- Job: the black cabin of a toy flying car. It covers the control board and carries a red fairing on its roof.
- Datum: origin on the centre line midway between the rotors, y to the tail, z from the floor.
- Seat: a flat well in the shell at z 21.2, starting at y -17, 44 mm wide from y -13 to 3 and narrowing to 39 mm at y 25, where the shell opens to the tail. The board runs on to y 37.
- Screws come up from below at (±16.3, -5) and (±15.8, 17), and stand 4.4 mm above the seat.
- The fairing lies on a flat at z 31.6, behind a pointed line through (0, 3.3), (±5.4, 11), (±13, 13.6), (±16, 18) and (±26, 23). Its screws come up at (±9, 24).
- Underneath: board top at z 25, plugs to z 30.6 at (±9.8, 9) and (±6.6, 34), their leads to z 33. On the centre line the charging jack stands up to z 37.4 at y 15.2, and the switch's knob to z 39.7 at y 26 to 28; both reach into the fairing.
- Two lamps at (±10.8, -5.8) must show, and a pressure sensor must breathe.
- Load: the 66 g toy is lifted by it. Indoors.
- Needed: 100,000 a year.

This is a cover that has to hold four screws and let light and air through. I injection mould it in black PP as a smooth 0.8 mm skin; lifting the toy puts less than 1 N on it.

The skin ends flat on the well at z = 21.2. Four bosses come down to the same plane, cored 1.1 mm wide and 5.2 mm deep, so the screws' 4.4 mm never bottom. A 0.9 mm web ties each boss to the flank.

Inside the pointed line the roof is cut away at z = 31.6, because the fairing closes it and the leads, the jack and the knob need the height. Two ears reach in from the sides to take the fairing's screws.

Three rows of four vents on each side, about 0.9 x 1 mm each, lie over the lamps and let them shine out. Two 0.8 mm holes ahead of the fairing's point let the sensor breathe. All these holes run along z, so the tool opens straight.

The part in CadQuery (millimetres):

```python
"""Canopy."""

import math
import cadquery as cq

WALL = 0.8
DRAFT = 1.5
GAP = 0.2  # between mouldings that nest
PILOT_D = 1.1
CLEAR_D = 1.6
BOSS_D = 3.2
TOP = 46  # above the whole part
DECK_Z = 20.4  # the chassis lies against the shell here
SEAT_Z = DECK_Z + WALL  # and the canopy here
CABIN_ROWS = [
    (-17.6, 4, (0, 14), (6, 14), (12, 14), (17, 13.5), (20, 11), (21.5, 3)),
    (-17, 4, (0, 21), (6, 21), (12, 21), (17, 20.5), (20, 18), (21.5, 8)),
    (-16.3, 4, (0, 27.8), (6, 27.8), (12, 27.6), (17.5, 27.3), (21.2, 25), (21.8, 12)),
    (-9, 2.5, (0, 30), (6, 30), (12, 29.5), (18, 28.7), (21.5, 26), (22.2, 12)),
    (0, 1, (0, 35), (6, 34.8), (12, 33.8), (17.5, 31.8), (20.8, 27), (22.2, 12)),
    (10, 0, (0, 37), (5.5, 36.8), (11, 36), (16, 34.3), (19.3, 27.5), (21.8, 12)),
    (20, 0, (0, 37.5), (5, 37.3), (10, 36.8), (14, 35.5), (17.5, 28), (20.8, 12)),
    (30, 0, (0, 37.3), (4.5, 37.2), (9, 37), (13.2, 36.4), (15.7, 28), (19, 12)),
    (38.5, 0, (0, 37), (4, 37), (8.5, 37), (12.3, 36.8), (14.2, 28), (17, 12)),
    (39.6, 0, (0, 31), (4, 31), (7.5, 31), (11, 30), (13, 22), (15.5, 7)),
    (40.2, 0, (0, 23), (4, 23), (7.5, 23), (10.5, 22), (13, 14), (15.5, 0)),
    (40.8, 0, (0, 14), (4, 14), (7.5, 14), (10.5, 13), (13, 6), (15.5, -7)),
]
SEAM_Z = 31.6  # the fairing lies on the canopy here
SEAM = [(0, 3.3, 1), (5.4, 11, 0.8), (13, 13.6, 6), (16, 18, 3), (26, 23, 0), (26, 90, 0)]  # half
CREST_W, CREST_Y, CREST_H = 0.6, (-14, -2), 0.2  # the bead down the middle of the canopy
RECESS_Z = 37.4
VENT_ROWS = [(10, -5.2), (10.4, -7.8), (10.8, -10.4)]  # innermost hole of each row
BREATHER, BREATHER_D = (0.8, 1.8), 0.8  # two small holes ahead of the fairing's point let the barometer breathe
VENT_COUNT, VENT_PITCH, VENT_RAKE, VENT_W, VENT_L = 4, 1.7, 0.25, 0.9, 1
CANOPY_SCREWS = [(16.3, -5), (15.8, 17), (-16.3, -5), (-15.8, 17)]
FAIRING_SCREWS = [(9, 24), (-9, 24)]
BOARD_Z, BOARD_T = 24.2, 0.8
BOARD_TOP = BOARD_Z + BOARD_T


def slope(degrees):
    return math.tan(math.radians(degrees))


def both(shape):
    """A shape and its mirror image across the centre line."""
    return [shape, shape.mirror("YZ")]


def group(shapes):
    return cq.Compound.makeCompound(shapes)


def whole(half):
    """A closed outline from its right half, which runs from front to rear."""
    return half + [(-x, y, r) for x, y, r in half[::-1] if x]


def outline(corners, z=0, grow=0):
    """An anticlockwise polygon with round corners, moved outward by grow."""
    points, ends, edges = [cq.Vector(x, y, z) for x, y, _ in corners], [], []
    for k, (_, _, r) in enumerate(corners):
        a = (points[k] - points[k - 1]).normalized()
        b = (points[(k + 1) % len(points)] - points[k]).normalized()
        turn = math.atan2(a.cross(b).z, a.dot(b))
        out = cq.Vector((a + b).y, -(a + b).x, 0).normalized()
        corner = points[k] + out * (grow / math.cos(turn / 2))
        radius = max(r + grow * math.copysign(1, turn), 0.2) if r else 0
        reach = radius * math.tan(abs(turn) / 2)
        ends.append((corner - a * reach, corner + b * reach, a))
    for k, (start, end, way) in enumerate(ends):
        edges.append(cq.Edge.makeLine(ends[k - 1][1], start))
        if corners[k][2]:
            edges.append(cq.Edge.makeTangentArc(start, way, end))
    return cq.Wire.assembleEdges(edges)


def prism(corners, z0, z1, draft=DRAFT, grow=0):
    """The outline at z0, drawn to z1; it narrows that way by the draft, and widens if the draft is negative."""
    return cq.Solid.makeLoft(
        [outline(corners, z0, grow), outline(corners, z1, grow - (z1 - z0) * slope(draft))], True
    )


def oblong(x0, x1, y0, y1, r=0):
    return [(x0, y0, r), (x1, y0, r), (x1, y1, r), (x0, y1, r)]


def post(at, d, z0, z1, draft=1):
    """A round post or pin, d across at z0, that narrows toward z1 by the draft."""
    return cq.Solid.makeCone(d / 2, d / 2 - (z1 - z0) * slope(draft), z1 - z0, cq.Vector(*at, z0))


def pin(at, d, z0, z1):
    return cq.Solid.makeCylinder(d / 2, z1 - z0, cq.Vector(*at, z0))


def slab(z0, z1, reach=150):
    return cq.Solid.makeBox(2 * reach, 2 * reach, z1 - z0, cq.Vector(-reach, -reach, z0))


def blend(points, t):
    """The point at t on the cubic B-spline that is drawn toward these points."""
    last = len(points) - 3
    k = min(int(t), last - 1)
    knot = lambda i: min(max(k + i, 0), last)
    p = list(points[k:k + 4])
    for r in (1, 2, 3):
        for j in range(3, r - 1, -1):
            share = (t - knot(j - 3)) / (knot(j + 1 - r) - knot(j - 3))
            p[j] = tuple(u + share * (v - u) for u, v in zip(p[j - 1], p[j]))
    return p[3]


def sculpt(net, inset, floor):
    """The solid between the floor and a smooth skin over the net (its right half, row by row), inset by a wall."""
    fine = lambda line: [blend(line, i / 4) for i in range(4 * len(line) - 11)]
    run = lambda line, i: line[min(i + 1, len(line) - 1)] - line[max(i - 1, 0)]
    rows = [fine([(-x, y, z) for x, y, z in row[:0:-1]] + row) for row in net]
    grid = [[cq.Vector(p) for p in fine(column)] for column in zip(*rows)]
    grid = [
        [p - run([c[j] for c in grid], i).cross(run(line, j)).normalized() * inset for j, p in enumerate(line)]
        for i, line in enumerate(grid)
    ]
    skin = cq.Face.makeSplineApprox(grid, tol=0.04, minDeg=3, maxDeg=3)
    return min(slab(floor, 2 * TOP).split(skin).Solids(), key=lambda solid: solid.Volume())


def pilot(at, z0, z1):
    """The cored hole of a tapping screw, which enters at z0 through a chamfer."""
    r = PILOT_D / 2
    return (
        cq.Workplane("XZ")
        .polyline([(0, z0 - 0.2), (r + 0.45, z0 - 0.2), (r, z0 + 0.25), (r, z1), (0, z1)])
        .close()
        .revolve(360, (0, 0, 0), (0, 1, 0))
        .rotate((0, 0, 0), (0, 0, 1), 33)
        .translate((*at, 0))
        .val()
    )


def cabin(inset=0):
    net = [[(x, y + sweep * (x / 20) ** 2, z) for x, z in points] for y, sweep, *points in CABIN_ROWS]
    return sculpt(net, inset, DECK_Z - 1)


def raised(corners, height):
    """A field of the cabin's roof that stands this much proud."""
    field = cq.Workplane(obj=prism(corners, BOARD_TOP, RECESS_Z + 2, 0.6, 0.05))
    return field.intersect(cabin().translate(cq.Vector(0, 0, height)))


def canopy_form():
    vents = [(x + k * VENT_PITCH, y + k * VENT_RAKE) for x, y in VENT_ROWS for k in range(VENT_COUNT)]
    holes = [
        hole
        for x, y in vents
        for hole in both(
            prism(
                oblong(x - VENT_W / 2, x + VENT_W / 2, y - VENT_L / 2, y + VENT_L / 2),
                BOARD_TOP + 2, SEAM_Z + 3, -0.5,
            )
        )
    ]
    return (
        cq.Workplane(obj=cabin())
        .union(raised(oblong(-CREST_W / 2, CREST_W / 2, *CREST_Y), CREST_H))
        .cut(prism(whole(SEAM), SEAM_Z, TOP, -DRAFT, GAP))
        .cut(group(holes))
        .cut(group(both(post(BREATHER, BREATHER_D, SEAM_Z, SEAM_Z + 5, -0.5))))
    )


def canopy_room():
    x, y = FAIRING_SCREWS[0]
    # ears and bosses
    ear = prism(
        [(x - 2.2, y - 2.2, 2), (22, y - 2.8, 0), (22, y + 5, 0), (x - 2.2, y + 2.2, 2)],
        SEAM_Z - WALL, TOP, -1,
    )
    bosses = [post(at, BOSS_D - 0.2, SEAT_Z - 1, TOP, -0.7) for at in CANOPY_SCREWS]
    webs = [
        web
        for x, y in CANOPY_SCREWS[:2]
        for web in both(prism(oblong(x, 26, y - 0.45, y + 0.45), SEAT_Z + 0.5, TOP, -0.6))
    ]
    pilots = [pilot(at, SEAT_Z, SEAT_Z + 5.2) for at in CANOPY_SCREWS]
    pins = [pin(at, CLEAR_D, SEAT_Z, SEAM_Z + 1) for at in FAIRING_SCREWS]
    return (
        cq.Workplane(obj=cabin(WALL))
        .cut(group(both(ear)))
        .cut(group(bosses))
        .cut(group(webs))
        .union(slab(DECK_Z - 2, SEAT_Z))
        .union(group(pilots + pins))
    )


form = canopy_form()
room = canopy_room()

result = form.cut(room)
```
